Design the lamination for the stator of a six-pole servo motor.
- Stack length 130, in an aluminium housing bored to 82 M7 (81.965 to 82.000). The stack must stay tight with the housing at 110 °C.
- The rotor is 45 across and turns at 6000 rpm, so the field changes at 300 Hz. About 0.58 T crosses the gap; each magnet covers 56°.
- Winding: nine coils, each spanning three slots, one coil side to a slot. A side has 34 wires of 1.0 mm in 0.25 film, drawn in from the bore.
- A screw's 3.5 mm dog reaches to 39.5 from the axis and must guide and key the stack.
- 780,000 sheets a year for 3,000 motors.

At 780,000 pieces a year a progressive die pays for itself. The strip is 0.5 mm M400-50A with bonding varnish, thin enough to limit losses at 300 Hz, and 260 sheets make the 130 mm.

Nine coils with a slot to each side need 18 slots. The 46 bore leaves 0.5 of air round the rotor. Teeth are 4 wide with parallel flanks, so their flux density stays even: 0.58 × 8.0 / 4 = 1.2 T. Behind the slots 4.5 mm of yoke carries half a pole's flux, at 0.58 × 22.5 / 2 / 4.5 = 1.45 T. The 2.2 slot mouth lets the 1.0 wires in.

The rim is 82.1, so the stack is at least 0.10 tight, which lasts 0.10 / (82 × 11.5e-6) = 106 K above room temperature.

Three notches, 3.7 wide and 1.8 deep, line the sheets up for stacking, and one takes the dog. They lie behind teeth, where the yoke has iron to spare.

The part in FreeCAD (millimetres):

```python
"""Stator sheet."""

import math
import FreeCAD as App
import Part
from FreeCAD import Vector

sheet_t = 0.5
stator_d, stator_bore, shrink_fit = 82, 46, 0.1
slots = 18
slot_pitch = 360 / slots
tooth_w, slot_mouth, slot_top, slot_bottom = 4, 2.2, 24, 36.5
slot_flare = math.sin(math.radians(slot_pitch / 2))
slot_r = (slot_bottom * slot_flare - tooth_w / 2) / (1 + slot_flare)
corner_r = 0.3
notch_w, notch_depth, notches = 3.7, 1.8, 3
axis = Vector(0, 0, 1)


def lean(depth, angle):
    return depth * math.tan(math.radians(angle))


def on_arc(x, y, radius, angle):
    """The point at an angle on the arc around (x, y)."""
    a = math.radians(angle)
    return x + radius * math.cos(a), y + radius * math.sin(a)


def slot_half(x, inset=0):
    """Half a slot's width, between teeth with parallel flanks."""
    return lean(x, slot_pitch / 2) - (tooth_w / 2 + inset) / math.cos(math.radians(slot_pitch / 2))


def mirrored(upper):
    return upper + [(x, -y) for x, y in reversed(upper)]


def slot_points():
    flank = 90 + slot_pitch / 2
    x = slot_top + corner_r
    y = slot_half(x, corner_r)
    upper = [
        (stator_bore / 2 - 1, slot_mouth / 2),
        (slot_top, slot_mouth / 2),
        on_arc(x, y, corner_r, 180),
        on_arc(x, y, corner_r, (180 + flank) / 2),
        on_arc(x, y, corner_r, flank),
        on_arc(slot_bottom - slot_r, 0, slot_r, flank),
    ]
    return [Vector(px, py, 0) for px, py in mirrored(upper)]


p = slot_points()
slot_wire = Part.Wire([
    Part.LineSegment(p[0], p[1]).toShape(),
    Part.LineSegment(p[1], p[2]).toShape(),
    Part.Arc(p[2], p[3], p[4]).toShape(),
    Part.LineSegment(p[4], p[5]).toShape(),
    Part.Arc(p[5], Vector(slot_bottom, 0, 0), p[6]).toShape(),
    Part.LineSegment(p[6], p[7]).toShape(),
    Part.Arc(p[7], p[8], p[9]).toShape(),
    Part.LineSegment(p[9], p[10]).toShape(),
    Part.LineSegment(p[10], p[11]).toShape(),
    Part.LineSegment(p[11], p[0]).toShape(),
])
slot = Part.Face(slot_wire).extrude(Vector(0, 0, sheet_t))

# Notches for the stacking jig; one of them takes the stator screw's dog
notch = Part.makeBox(2 * notch_depth, notch_w, sheet_t, Vector(stator_d / 2 - notch_depth, -notch_w / 2, 0))
notch = notch.makeFillet(0.3, [e for e in notch.Edges if e.BoundBox.XLength < 0.01 and e.BoundBox.YLength < 0.01])

cuts = [Part.makeCylinder(stator_bore / 2, sheet_t)]
cuts += [slot.rotated(Vector(), axis, k * slot_pitch) for k in range(slots)]
cuts += [notch.rotated(Vector(), axis, k * 360 / notches - slot_pitch / 2) for k in range(notches)]

sheet = Part.makeCylinder((stator_d + shrink_fit) / 2, sheet_t)
sheet = sheet.cut(cuts).removeSplitter()

result = sheet
Part.show(result)
```
